One hose brings spray liquid to the back of a drone's tank, and four take it on to the nozzles. I need the block that joins them.

It mounts on the tank's rear slope, on two M4 threaded inserts 42 mm apart across the craft; their midpoint is the datum. The feed is a 12 mm hose from down the slope. Two 8 mm hoses leave to each side. All use bought push-fit couplings with a sealing ring under a hexagon: M12 x 1 for the feed and M10 x 1 for the others, with threads 8 mm long and hexagons 17 and 13 mm across flats.

Pressure reaches 6.8 bar and flow 4 L/min. The liquid is pesticide or dissolved fertiliser. Yearly need: 3,000.

Five couplings each need a flat to seal on. Hexagon bar brings six, so I saw 20 mm slices from acetal bar, 50 mm across flats, and only drill and tap them. Acetal machines cleanly and doesn't corrode in fertiliser.

The feed enters the flat that faces down the slope. The four outlets use the flats to left and right, and the upper flat stays blank. Threads are 11 mm deep for the couplings' 8 mm.

An 8 mm passage from the feed runs just past the centre, and four 5 mm passages meet it there. At 4 L/min the liquid moves at 1.3 m/s in the feed and 0.85 m/s in each outlet, so little pressure is lost. The two 4.5 mm mounting holes lie toward the side corners, between neighbouring outlets, with over 3 mm of wall to the threads.

CAD program (build123d, mm):

```python
"""Manifold."""

from math import cos, radians, sin
from build123d import *

CLEAR = {3: 3.4, 4: 4.5, 5: 5.5, 6: 6.6}
MANIFOLD_AF = 50
MANIFOLD_H = 20
MANIFOLD_SCREWS = [(-21, 0), (21, 0)]
PORT_DEPTH = 11
PORT_THREAD = {8: 10, 12: 12}
PORT_BORE = {8: 5, 12: 8}
PORT_REACH = {8: 23, 12: 29}  # the passages meet in the middle
PORT_SEATS = ((330, 8), (30, 8), (150, 8), (210, 8), (90, 12))  # bearing and hose; each coupling seals on a flat
BOTTOM = (Align.CENTER, Align.CENTER, Align.MIN)
TOP = (Align.CENTER, Align.CENTER, Align.MAX)


def polar(r, angle, across=0):
    a = radians(angle)
    return r * cos(a) - across * sin(a), r * sin(a) + across * cos(a)


def port_plane(bearing):
    return Plane((*polar(MANIFOLD_AF / 2, bearing), MANIFOLD_H / 2), z_dir=(*polar(1, bearing), 0))


with BuildPart() as manifold:
    with BuildSketch():
        RegularPolygon(MANIFOLD_AF / 2, 6, major_radius=False)
    extrude(amount=MANIFOLD_H)
    for bearing, hose in PORT_SEATS:
        with Locations(port_plane(bearing)):
            Cylinder(PORT_THREAD[hose] / 2, 2 * PORT_DEPTH, mode=Mode.SUBTRACT)
            Cylinder(PORT_BORE[hose] / 2, PORT_REACH[hose], align=TOP, mode=Mode.SUBTRACT)
            with Locations((0, 0, -PORT_REACH[hose])):
                Cone(0, PORT_BORE[hose] / 2, 0.3 * PORT_BORE[hose], align=TOP, mode=Mode.SUBTRACT)
    with Locations(MANIFOLD_SCREWS):
        Cylinder(CLEAR[4] / 2, MANIFOLD_H, align=BOTTOM, mode=Mode.SUBTRACT)

result = manifold.part
```
